Two links join a central rocker to the sliding jaws of a gripper, so that both jaws move alike; 120 links are needed a year. A link spans 445 mm between its pins. At each end it holds a spherical plain bearing with an outer ring 22 mm across and 10.5 mm wide, and it swings in a fork 24 mm wide that may be welded slightly out of line. With the jaws closed, the link's centreline passes 47 mm from the axis of the rocker's hub, which is 40 mm across. Loads are usually slight, but a blocked cylinder can push or pull a link with 7.9 kN.

Push is the case to check first, since a long strut can buckle. A 20 × 20 mm section over 445 mm yields at 90 kN, as S235 more than 16 mm thick has 225 MPa, and by Euler's formula buckles at about 140 kN, both far above 7.9 kN. Direct stress in the shank is 20 MPa.

S235 plate 20 mm thick gives that section directly by laser cutting. In a 24 mm fork it leaves 2 mm on each side, so a crooked fork doesn't pinch the link. Past the hub, 47 − 20 − 10 leaves 17 mm of air.

The ends widen to eyes of 18 mm radius. Beside the 22 mm bore, 7 mm of metal remains on each side, which works at 7,900 / (14 × 20) = 28 MPa. Radii of 18 mm blend eye and shank.

Both bores are reamed in one jig, because their distance decides whether the jaws stand alike. A 0.5 mm lead-in helps the bearing rings in.

The part in build123d (millimetres):

```python
"""Link. The origin is in the eye at the jaw."""

from build123d import *

LEAD_IN = 0.5
LINK_T = 20
LINK_H = 20
EYE_R = 18
LINK_L = 445
RACE_D = 22


def half_section(*points):
    """The half section (radius, height) of a round piece, to be revolved about Z."""
    with BuildSketch(Plane.XZ) as section:
        with BuildLine():
            Polyline(*points, close=True)
        make_face()
    return section.sketch


def reamed(d, length):
    """A through hole from z = 0 up, with a lead-in at both mouths."""
    r = d / 2
    with BuildPart() as hole:
        revolve(half_section((0, 0), (r + LEAD_IN, 0), (r, LEAD_IN), (r, length - LEAD_IN), (r + LEAD_IN, length), (0, length)), Axis.Z)
    return hole.part


with BuildPart() as link:
    with BuildSketch() as outline:
        with Locations((0, 0), (LINK_L, 0)):
            Circle(EYE_R)
        with Locations((LINK_L / 2, 0)):
            Rectangle(LINK_L, LINK_H)
        fillet(outline.vertices().filter_by(lambda v: abs(abs(v.Y) - LINK_H / 2) < 0.01), EYE_R)
    extrude(amount=LINK_T)
    with Locations((0, 0), (LINK_L, 0)):
        add(reamed(RACE_D, LINK_T), mode=Mode.SUBTRACT)

result = link.part
```
